This cover closes the underside of a micro servo. Datum: middle of the case, underside; x toward the output, z up, mm. It meets the middle case, 23.0 x 12.05, at z 5.7, or 5.3 beyond x 4.6. Above it lie a board (17.4 x 9.0, narrowed to 6.2 beyond x 4.5, underside z 2.3), the motor (10 across, with flats 8.0 apart along x, down to z 3.4, rear bush 2.4 across ending at z 2.1, axis x -6.05) and the potentiometer (8.6 square, underside z 10.1, axis x 5.55). Motor and potentiometer must sit without rattle, and a 25 N push on the output arrives through the potentiometer. Four screws 1.0 x 17, heads 1.8 x 0.5, enter from below at (±10.1, ±4.6) and must reach z 18. The lead, three 1.0 cores abreast, leaves at the output end under a tongue ending at z 2.1, inner face x 10.4. 300,000 a year.

Holding things up matters as much here as closing the case. Two props rise from the 1.1 mm floor, beside the board's narrow end, to the potentiometer. They grow out of the side walls as far as the seam. A 25 N push lands on two patches of about 0.9 mm² each, or 14 MPa, which ABS carries.

Props and the small rib under the motor's bush both stand 0.03 mm too high on purpose. The floor springs by that much and keeps motor and potentiometer pressed upward. Ledges 0.1 mm under the board stop it from sagging.

Screws 17 mm long that reach z = 18 need their heads at z = 1.0, so the corners are notched 1.0 mm deep and the heads stay inside the outline. The lead's slot narrows from 3.82 mm at the seam to 3.75 mm at an edge at z = 1.45, against which the tongue squeezes the cores. Every feature draws in one direction, so the mould is a straight pull.

CAD program (build123d, mm):

```python
"""Bottom cover."""

import math
from typing import NamedTuple
from build123d import *

CASE_L, CASE_W, CASE_R = 23.0, 12.05, 0.5
WALL = 1.1
DRAFT = 0.5
EDGE_R = 0.2
FIT = 0.05  # play a side where one moulding locates another
LEAD_IN = 0.2
LOW_SEAM_Z, STEP_Z, STEP_X = 5.7, 5.3, 4.6
HIGH_SEAM_Z = 15.2
NOTCH, NOTCH_H, NOTCH_R = 2.4, 1.0, 1.1
HEEL = 1.4  # the foot ends this far short of the lead's end
SLOT_W = 3.8
INSIDE_R = 0.2
WHEEL_ROOM_R = 5.1  # relief round the gears' axes, which this cover does without
DECK_TOP = HIGH_SEAM_Z
DECK_T = 1.1
DECK_Z = DECK_TOP - DECK_T
RIB_T = 0.9
LEDGE_XS, LEDGE_Y = (-1.5, 3.2), 4.0
POST_Y, POST_H = 3.0, 0.8
PROP_Y, PROP_T = 3.25, 1.1  # two props stand under the potentiometer
PINCH = 0.03  # the bottom cover's floor springs this far, and so presses motor and potentiometer against the deck
ANVIL_Z = 1.45  # the tongue squeezes the lead by a fifth against this edge
GATE_DIMPLE_D, GATE_DIMPLE_DEPTH = 2.0, 0.15
SCREW_X = 10.1
SCREW_Y = 4.6
BOSS_R = 1.4
SCREW_HOLE_D = 1.1
TOP_PLAY = 0.1


class Teeth(NamedTuple):
    module: float
    count: int
    shift: float
    thinned: float

    @property
    def pitch_r(self):
        return self.module * self.count / 2

    @property
    def tip_r(self):
        return self.pitch_r + (ADDENDUM + self.shift) * self.module

    @property
    def root_r(self):
        return self.pitch_r - (ADDENDUM + ROOT_GAP - self.shift) * self.module


BACKLASH = 0.04
ADDENDUM = 1.0
ROOT_GAP = 0.2
STAGES = [(Teeth(m, small, shift, 0), Teeth(m, large, -shift, BACKLASH))
          for m, small, large, shift in ((0.2, 9, 47, 0.25), (0.25, 10, 38, 0.35), (0.3, 9, 31, 0.25), (0.375, 8, 24, 0.2))]
OUTPUT_X = 5.55
PIN_X = OUTPUT_X - sum(gear.pitch_r for gear in STAGES[3])
MOTOR_X = PIN_X - sum(gear.pitch_r for gear in STAGES[0])
BOARD_T = 0.8
BOARD_Z = 2.3
BOARD_TOP, LEDGE_Z = BOARD_Z + BOARD_T, BOARD_Z - TOP_PLAY
MOTOR_D = 10.0
MOTOR_FLATS = 8.0
MOTOR_HEEL_D = 2.4
MOTOR_HEEL_H = 1.0
POT_H = 4.0
BOTTOM = (Align.CENTER, Align.CENTER, Align.MIN)
TOP = (Align.CENTER, Align.CENTER, Align.MAX)
CORNERS = [(sx, sy) for sx in (-1, 1) for sy in (-1, 1)]
SCREWS = [(sx * SCREW_X, sy * SCREW_Y) for sx, sy in CORNERS]


def level(z):
    return Plane.XY.offset(z)


def at_height(shapes, z):
    return shapes.filter_by(lambda s: abs(s.bounding_box().min.Z - z) + abs(s.bounding_box().max.Z - z) < 1e-3)


def drafted(outline, height, angle=DRAFT):
    """A level outline extruded up, or down if the height is negative, narrowing by the draft."""
    prisms = []
    for island in outline.faces():
        with BuildPart() as prism:
            extrude(island, abs(height), dir=(0, 0, height))
            draft(prism.faces().filter_by(lambda face: abs(face.normal_at().Z) < 0.1), Plane(island.center(), z_dir=(0, 0, height)), angle)
        prisms.append(prism.part.solid())
    return Part(prisms)


def pocket(outline, depth):
    """A drafted hollow with its floor's corners rounded."""
    with BuildPart() as hollow:
        add(drafted(outline, depth))
        fillet(at_height(hollow.edges(), outline.face().center().Z + depth), INSIDE_R)
    return hollow.part


def case_outline(z):
    with BuildSketch(level(z)) as outline:
        RectangleRounded(CASE_L, CASE_W, CASE_R)
    return outline.sketch


def room_outline(z, relieved=(), boss_r=BOSS_R):
    """The inside of the case between its four screw bosses, relieved round the axes at the given x."""
    with BuildSketch(level(z)) as outline:
        Rectangle(CASE_L - 2 * WALL, CASE_W - 2 * WALL)
        with Locations(*[(sx * (SCREW_X + WALL), sy * (SCREW_Y + WALL)) for sx, sy in CORNERS]):
            side = 2 * (boss_r + WALL)
            RectangleRounded(side, side, boss_r, mode=Mode.SUBTRACT)
        for x in relieved:
            with Locations((x, 0)):
                Circle(WHEEL_ROOM_R)
    return outline.sketch


def motor_relief():
    """The motor's relief at the seam, as wide as the mouth of its pocket in the middle case; in this cover it narrows downward."""
    play = FIT + (DECK_Z - LOW_SEAM_Z) * math.tan(math.radians(DRAFT))
    with BuildSketch(level(LOW_SEAM_Z)) as outline:
        with Locations((MOTOR_X, 0)):
            Circle(MOTOR_D / 2 + play)
            Rectangle(MOTOR_FLATS + 2 * play, CASE_W, mode=Mode.INTERSECT)
    return outline.sketch


def screw_holes(z, depth):
    """The mouths of four holes that the draft narrows to size at that depth."""
    with BuildSketch(level(z)) as outline:
        with Locations(*SCREWS):
            Circle(SCREW_HOLE_D / 2 + depth * math.tan(math.radians(DRAFT)))
    return outline.sketch


def lead_slot():
    with BuildSketch(Plane.YZ.offset(CASE_L / 2 - WALL - 2 * RIB_T)) as outline:
        with Locations((0, ANVIL_Z)):
            Trapezoid(SLOT_W + FIT, LOW_SEAM_Z, 90 - DRAFT, rotation=180, align=(Align.CENTER, Align.MAX))
    return outline.sketch


def make_props():
    """Two ribs on the side walls, which rise past the seam and lead into the middle case."""
    top, inner_y = DECK_Z - POT_H + PINCH, CASE_W / 2 - WALL - FIT
    with BuildPart() as props:
        with BuildSketch(level(WALL), mode=Mode.PRIVATE) as feet:
            width = (CASE_W - WALL) / 2 - PROP_Y
            with Locations((OUTPUT_X, 0)), GridLocations(0, 2 * PROP_Y + width, 1, 2):
                Rectangle(PROP_T, width)
        add(drafted(feet.sketch, top - WALL))
        with BuildSketch(Plane.YZ):
            Polygon((inner_y, STEP_Z), (CASE_W, STEP_Z), (CASE_W, top), (inner_y - LEAD_IN, top), align=None)
            mirror(about=Plane.YZ)
        extrude(amount=CASE_L, mode=Mode.SUBTRACT)
    return props.part


inner_x = CASE_L / 2 - WALL
with BuildPart() as cover:
    add(drafted(case_outline(LOW_SEAM_Z), -LOW_SEAM_Z))
    # notches for the screw heads, joined by a step under the lead
    with BuildSketch(mode=Mode.PRIVATE) as notches:
        with GridLocations(CASE_L, CASE_W, 2, 2):
            RectangleRounded(2 * NOTCH, 2 * NOTCH, NOTCH_R)
        with Locations((CASE_L / 2, 0)):
            Rectangle(2 * HEEL, CASE_W)
    add(drafted(notches.sketch, NOTCH_H, 2 * DRAFT), mode=Mode.SUBTRACT)
    fillet(at_height(cover.edges(), 0), EDGE_R / 2)
    # dimple that sinks the gate's scar
    Cone(GATE_DIMPLE_D / 2, GATE_DIMPLE_D / 2 - GATE_DIMPLE_DEPTH, GATE_DIMPLE_DEPTH, align=BOTTOM, mode=Mode.SUBTRACT)
    # hollow, with corner pads and side ledges that back the board
    add(pocket(room_outline(LOW_SEAM_Z), WALL - LOW_SEAM_Z), mode=Mode.SUBTRACT)
    with BuildSketch(level(WALL), mode=Mode.PRIVATE) as pads:
        with GridLocations(CASE_L, CASE_W, 2, 2):
            RectangleRounded(2 * (NOTCH + RIB_T), 2 * (NOTCH + RIB_T), NOTCH_R + RIB_T)
        with Locations((CASE_L / 2, 0)):
            Rectangle(2 * (HEEL + RIB_T), CASE_W)
        with Locations(*[(x, 0) for x in LEDGE_XS]), GridLocations(0, CASE_W, 1, 2):
            Rectangle(RIB_T, CASE_W - 2 * LEDGE_Y)
        Rectangle(CASE_L - WALL, CASE_W - WALL, mode=Mode.INTERSECT)
    add(drafted(pads.sketch, LEDGE_Z - WALL, 2 * DRAFT))
    add(drafted(motor_relief(), LEDGE_Z - LOW_SEAM_Z), mode=Mode.SUBTRACT)
    # step in the seam
    with Locations((STEP_X, 0, STEP_Z)):
        Box(CASE_L, CASE_L, WALL, align=(Align.MIN, Align.CENTER, Align.MIN), mode=Mode.SUBTRACT)
    # two posts that enter the middle case
    with BuildSketch(Plane.XZ):
        top = STEP_Z + POST_H
        Polygon((inner_x - RIB_T, WALL), (inner_x + FIT, WALL), (inner_x + FIT, STEP_Z), (inner_x - FIT, STEP_Z), (inner_x - FIT - LEAD_IN / 2, top), (inner_x - RIB_T + 2 * FIT, top), align=None)
    extrude(amount=POST_Y, both=True)
    # rib under the motor's rear bush
    with BuildSketch(level(WALL), mode=Mode.PRIVATE) as rib:
        with Locations((MOTOR_X, 0)):
            SlotOverall(MOTOR_HEEL_D, RIB_T)
    add(drafted(rib.sketch, BOARD_TOP - MOTOR_HEEL_H + PINCH - WALL, 2 * DRAFT))
    # props under the potentiometer, which take a push on the output shaft
    add(make_props())
    # slot for the lead, open below from the anvil's edge on
    extrude(lead_slot(), 4 * WALL, mode=Mode.SUBTRACT)
    with Locations((CASE_L / 2, 0, ANVIL_Z)):
        Box(2 * (HEEL - FIT), SLOT_W + FIT, WALL, align=TOP, mode=Mode.SUBTRACT)
    add(drafted(screw_holes(LOW_SEAM_Z, LOW_SEAM_Z - NOTCH_H), -LOW_SEAM_Z), mode=Mode.SUBTRACT)

result = cover.part
```
